We need the cross piece that joins the left and right suspension brackets under the frame of a 94 t port carrier. It lies across the vehicle against the flat undersides of the frame's two lower flanges, which are 540 mm apart, and between two upright steel plates whose facing sides are 360 mm either side of the centreline. Two more upright plates, 25 mm thick and centred 62.5 mm either side of the centreline, fit round it and are welded on. They hold the eyes of two guide rods, 160 mm above the frame's underside, and in full braking each plate is pushed 84 kN along the vehicle. It works outdoors in salt air, and we build 80 a year.

The rods push well above the piece, so it is twisted as well as bent, and that calls for a closed section. I take square hollow section 160 × 10 in S355, sawn square to 720 mm so that it fills the space between the bracket plates.

Its axis lies 80 mm under the frame, so the lever is 240 mm. Both plates together twist it with 168 kN × 0.24 m = 40 kNm, half to each end, which gives 45 MPa of shear. Taken as simply supported, it bends with 84 kN × 0.2975 m = 25 kNm, or 95 MPa with the rounded corners taken off. Together that is about 120 MPa against a yield of 355. The flat sides give the two plates that fit round it a plain line to weld along. There are no holes or other cuts, so the saw is the only machine that it needs.

CAD program (CadQuery, mm):

```python
"""Bogie beam, drawn along z about its middle. On the vehicle z lies across, and this axis is 80 under the frame."""

import cadquery as cq

CHEEK_T = 25
CHEEK_GAP = 100
CHEEK_OUT = CHEEK_GAP / 2 + CHEEK_T
ROD_Y = 435
BOGIE_BEAM, BOGIE_WALL = 160, 10
BOGIE_BEAM_L = 2 * (ROD_Y - CHEEK_OUT)
size = BOGIE_BEAM
wall = BOGIE_WALL
length = BOGIE_BEAM_L

bore = (
    cq.Workplane("XY")
    .box(size - 2 * wall, size - 2 * wall, length)
    .edges("|Z")
    .fillet(wall)
)

result = (
    cq.Workplane("XY")
    .box(size, size, length)
    .edges("|Z")
    .fillet(2 * wall)
    .cut(bore)
)
```
